Needed: the large wheel of a 4.2 to 1 reduction between a small motor and the rotor of a toy quadcopter. 600,000 a year, so weight and cost both count.

All heights are from the lower end of the rotor shaft.
- Pinion: nylon, 10 teeth, module 0.3, 20° pressure angle, profile shift +0.3, teeth thinned by 0.03 mm, from −0.3 to 2.0 mm. Centre distance 7.8 mm, which may be 0.1 mm off.
- Shaft: 1.5 mm steel, knurled at this end; the wheel is fixed to it.
- A bronze bush faces the wheel at 4.8 mm. The wheel takes the rotor's lift of 0.34 N against it, with 0.2 mm of end play.
- The motor's holder overhangs the rim at 2.3 mm.
- Torque 3.6 mN m at 8,700 rpm, 6 mN m for moments.
- Dry running, 5 to 35 °C.

Ratio and centre distance give 42 teeth with a shift of −0.3, about 13 mm over the tips. The peak torque puts 6/6.3 = 0.95 N on a tooth. A tooth is 0.72 mm high and 0.49 mm thick at its root. With the force at its tip and a 1.7 mm face, that is 6 × 0.95 × 0.72/(1.7 × 0.49²), roughly 10 MPa, so a moulded plastic wheel is enough. Acetal runs dry against a nylon pinion and slides well on bronze.

The teeth are thinned by 0.06 mm to leave play for the centre error. Centres 0.1 mm too close take up about 0.07 mm, and with the pinion's 0.03 mm there is 0.09 mm. The face lies inside the pinion's length at both ends, and 0.6 mm under the motor's holder.

Roundness matters most in the mould. The web is 0.9 mm thick and the rim about the same under the teeth, so they shrink alike. Five 1.8 mm holes save weight and leave five equal spokes, each fed by its own gate.

The hub is 3.4 mm across and 4.6 mm long. That gives a long press over the knurl in a 1.44 mm bore, and its end stops 0.2 mm short of the bush.

The part in CadQuery (millimetres):

```python
"""Spur gear."""

from math import acos, cos, pi, radians, sin, tan
import cadquery as cq

DRAFT = 1
MODULE = 0.3
GEAR_TEETH = 42
SHIFT = 0.3
DEDENDUM = 1.4
PRESSURE_ANGLE = 20
GEAR_BACKLASH = 0.06
GEAR_WIDTH = 1.7
GEAR_WEB = 0.9
GEAR_RIM_D = 9.7
GEAR_HUB_D = 3.4
GEAR_HUB_LENGTH = 4.6
GEAR_HOLES, GEAR_HOLE_D, GEAR_HOLE_CIRCLE = 5, 1.8, 6.8
KNURL_BORE = 1.44


def peg(d, tip, root, draft=DRAFT):
    """A round boss or core pin along z: d across at its tip, wider toward its root."""
    height = abs(root - tip)
    return cq.Solid.makeCone(
        d / 2, d / 2 + height * tan(radians(draft)), height, cq.Vector(0, 0, tip), cq.Vector(0, 0, root - tip)
    )


def spur_outline(teeth, shift, backlash):
    """Involute teeth, the first on +x."""
    pitch, angle = MODULE * teeth / 2, radians(PRESSURE_ANGLE)
    base, root, tip = pitch * cos(angle), pitch + MODULE * (shift - DEDENDUM), pitch + MODULE * (shift + 1)
    involute = lambda r: tan(acos(base / r)) - acos(base / r)
    half = lambda r: (MODULE * (pi / 2 + 2 * shift * tan(angle)) - backlash) / (2 * pitch) + involute(pitch) - involute(max(r, base))
    start = max(root, base)
    middle = (start + tip) / 2
    at = lambda r, turn: (r * cos(turn), r * sin(turn))

    outline = cq.Workplane("XY").moveTo(*at(root, -half(root)))
    for k in range(teeth):
        a = 2 * pi * k / teeth
        if start > root:
            outline = outline.lineTo(*at(start, a - half(start)))
        outline = (
            outline.threePointArc(at(middle, a - half(middle)), at(tip, a - half(tip)))
            .threePointArc(at(tip, a), at(tip, a + half(tip)))
            .threePointArc(at(middle, a + half(middle)), at(start, a + half(start)))
        )
        if start > root:
            outline = outline.lineTo(*at(root, a + half(root)))
        outline = outline.threePointArc(at(root, a + pi / teeth), at(root, a + 2 * pi / teeth - half(root)))
    return outline.close()


hole = peg(GEAR_HOLE_D, 0, GEAR_WIDTH, 2)
holes = (
    cq.Workplane("XY")
    .polarArray(GEAR_HOLE_CIRCLE / 2, 0, 360, GEAR_HOLES)
    .eachpoint(lambda loc: hole.moved(loc))
)

r = KNURL_BORE / 2
bore = (
    cq.Workplane("XZ")
    .polyline([(0, 0), (r, 0), (r, GEAR_HUB_LENGTH - 0.2), (r + 0.15, GEAR_HUB_LENGTH), (0, GEAR_HUB_LENGTH)])
    .close()
    .revolve(360, (0, 0, 0), (0, 1, 0))
)

result = (
    spur_outline(GEAR_TEETH, -SHIFT, GEAR_BACKLASH)
    .extrude(GEAR_WIDTH)
    .cut(peg(GEAR_RIM_D, GEAR_WEB, GEAR_WIDTH, 3))
    .union(cq.Workplane(obj=peg(GEAR_HUB_D, GEAR_HUB_LENGTH, GEAR_WEB)))
    .cut(holes)
    .cut(bore)
)
```
